- One of a pair of side brackets that hold a drone's video camera between two level plates.
- The plates are 3 mm thick and 22 mm apart. Each has a slot 3.1 x 10.1 mm for the bracket, one directly above the other.
- Datum: middle of the slots, halfway up. The camera's tilt axis is 11 mm forward of it, at the same height.
- The camera is 19 mm wide, weighs 7 g and has an M2 thread in each side.
- The pilot sets the tilt by hand, from 28° down to 40° up, and it must stay there in flight.
- The upper plate is screwed down last, on pillars nearby.
- Outdoors, with vibration. Volume: 2,000 a year.

The bracket has to hold a 7 g camera still, so looseness matters more than strength. It is a flat piece of 3 mm phenolic laminate, 28 mm long, routed from sheet and held without screws of its own.

A tab at top and bottom enters the plates' slots with 0.1 mm of play. Stock 3 mm laminate can be 0.2 mm thicker and would not go in, so the sheet must be bought or sanded to no more than 3.05 mm. The body between them is 22.2 mm tall, 0.2 mm more than the gap, for the upper plate to clamp it when screwed down. Routing varies by about 0.1 mm and the pillars by 0.05 mm, so with only 0.08 mm to spare a short bracket could be left 0.07 mm loose and rattle. With 0.2 mm the pinch is 0.05 to 0.35 mm, which the plates take up by bending. The tabs stop 0.3 mm short of the plates' outer faces, and their rounded ends find the slots easily.

A router leaves a radius in inside corners, which would hold the shoulders off the plates. Round reliefs of 2.4 mm beside each tab prevent that.

One 2.2 mm hole takes the camera's M2 screw. Friction under the screw holds the tilt, and slackening it lets the pilot reset the angle.

The part in FreeCAD (millimetres):

```python
"""Camera cheek. Lies flat: x is forward and y is up, about the middle of its tabs."""

import math
import FreeCAD as App
import Part
from FreeCAD import Vector

M2_CLEAR = 2.2
PLATE, ARM_T, POST_L = 3, 10, 25
Z_BOTTOM = 4
Z_ARM = Z_BOTTOM + PLATE
Z_PAD = Z_ARM + ARM_T
Z_BAY = Z_PAD + PLATE
Z_DECK = Z_PAD + POST_L
BAY = Z_DECK - Z_BAY
CAMERA_Y = 128
CHEEK_Y, CHEEK_BACK, CHEEK_FRONT, CHEEK_PINCH = 117, 11, 17, 0.2  # taller than the bay by the pinch, for the upper plate to clamp even a short one
TAB_L = 10
TAB_RELIEF = 2.4
TAB_LEAD = 1


def flip(points, x=1, y=1):
    return [(p[0] * x, p[1] * y) for p in points]


def edge(points):
    """A line through two points or an arc through three."""
    points = [Vector(x, y, 0) for x, y in points]
    return Part.Arc(*points).toShape() if len(points) == 3 else Part.makeLine(*points)


half = (BAY + CHEEK_PINCH) / 2
tab_x, tab_y = TAB_L / 2, (BAY + 2 * PLATE - 0.4) / 2
relief = [(tab_x + TAB_RELIEF, half), (tab_x + TAB_RELIEF / 2, half - TAB_RELIEF / 2), (tab_x, half)]
top = [
    [(CHEEK_FRONT, half), relief[0]],
    relief,
    [(tab_x, half), (tab_x, tab_y)],
    [(tab_x, tab_y), (-tab_x, tab_y)],
    [(-tab_x, tab_y), (-tab_x, half)],
    flip(relief, x=-1)[::-1],
    [(-tab_x - TAB_RELIEF, half), (-CHEEK_BACK, half)],
]
back = [(-CHEEK_BACK, half), (-CHEEK_BACK, -half)]
bottom = [flip(points, y=-1)[::-1] for points in top[::-1]]
front = [(CHEEK_FRONT, -half), (CHEEK_FRONT, half)]

outline = Part.Wire([edge(points) for points in top + [back] + bottom + [front]])
cheek = Part.Face(outline).extrude(Vector(0, 0, PLATE))

for x, y, r in [
    (-CHEEK_BACK, half, 2),
    (CHEEK_FRONT, half, 6),
    (-tab_x, tab_y, TAB_LEAD),
    (tab_x, tab_y, TAB_LEAD),
]:
    corners = [e for e in cheek.Edges if math.hypot(e.CenterOfMass.x - x, abs(e.CenterOfMass.y) - y) < 0.001]
    cheek = cheek.makeFillet(r, corners)

cheek = cheek.cut(Part.makeCylinder(M2_CLEAR / 2, PLATE + 2, Vector(CAMERA_Y - CHEEK_Y, 0, -1)))

result = cheek
Part.show(result)
```
